Two per press, so 720 a year.

- Job: holds an inductive switch that senses the side of a press's moving plate; the setter slides it up and down a rail.
- Datum: the clamp knob's axis on the rail's front face.
- Rail: 30 wide, with an upright slot 6.4 wide in its middle. An M6 knob, 24 deep, clamps the bracket to it.
- A 6 mm pin, pressed into the bracket, runs in the slot below the knob and keeps the bracket upright within 1.5 degrees.
- Switch: M18 x 1, 64 of thread, lying crosswise, with two thin nuts 24 across flats. Its axis is 38 in front of the rail's face and below the knob.
- The moving plate's side is 60 inward from the rail's centre; the switch's nose stands 4 short of it.
- Load: a 90 g switch and its cable.

The switch lies across the press while the clamp faces forward, so two faces at right angles are needed. One bent strip gives both: S235, 3 thick and 54 high, laser cut, bent once, tumbled and powder coated.

The rear leaf lies on the rail, with a 6.6 hole for the knob. The pin sits 32 lower in a 5.97 hole, a light press fit. A laser holds only about 0.1 and the powder coat narrows the hole, so it is cut at 5.5 and, after coating, drilled to 5.8 and reamed to 5.97. Play in slot and hole adds up to 0.7 over those 32, which is 1.3 degrees.

The ear stands 30 inward from the knob, halfway to the moving plate, and reaches 54 forward. Its 18.5 hole is 38 forward and 24 below the knob. There the switch passes 2 in front of the knob's depth, and its nuts sit fully on flat metal. The two nuts set the sensing gap.

CAD program (OpenSCAD, mm):

```openscad
/*
Switch bracket.

The origin is on the rail's front face, 14 below the knob's axis; -Y is forward and Z is up.
*/

$fn = 96;

RAIL_W = 30;
SENSOR_DROP = 24;
SENSOR_Y = -38;
EAR_X = -30;
BRACKET_H = 54;
BRACKET_T = 3;
KEY_D = 6;
KEY_DROP = 32;
KEY_PRESS = 0.03;
CLEAR_6 = 6.6;

OUTER_X = EAR_X - BRACKET_T / 2;
INNER_X = EAR_X + BRACKET_T / 2;

eps = 0.01;

// Area within the bend, with radius r at the corner and its open ends extended by extra
module bend_area(r, extra = 0) {
    bend_x = OUTER_X + 2 * BRACKET_T;
    bend_y = -2 * BRACKET_T;
    end_x = RAIL_W / 2 + extra;
    end_y = SENSOR_Y - 16 - extra;

    hull() {
        translate([bend_x, bend_y])
            circle(r);
        polygon([
            [end_x, bend_y + r],
            [end_x, end_y],
            [bend_x - r, end_y]
        ]);
    }
}

// The bent plate, with an inner bend radius of one thickness
module plate() {
    linear_extrude(BRACKET_H, center = true)
        difference() {
            bend_area(2 * BRACKET_T);
            bend_area(BRACKET_T, extra = 1);
        }
}

// Knob and pin holes through the rear leaf
module front_holes() {
    translate([0, eps, SENSOR_DROP - 10])
        rotate([90, 0, 0])
            cylinder(h = BRACKET_T + 2 * eps, d = CLEAR_6);
    translate([0, eps, SENSOR_DROP - 10 - KEY_DROP])
        rotate([90, 0, 0])
            cylinder(h = BRACKET_T + 2 * eps, d = KEY_D - KEY_PRESS);
}

// Switch hole through the ear
module side_hole() {
    translate([EAR_X, SENSOR_Y, -10])
        rotate([0, 90, 0])
            cylinder(h = 2 * BRACKET_T, d = 18.5, center = true);
}

difference() {
    plate();
    front_holes();
    side_hole();
}
```
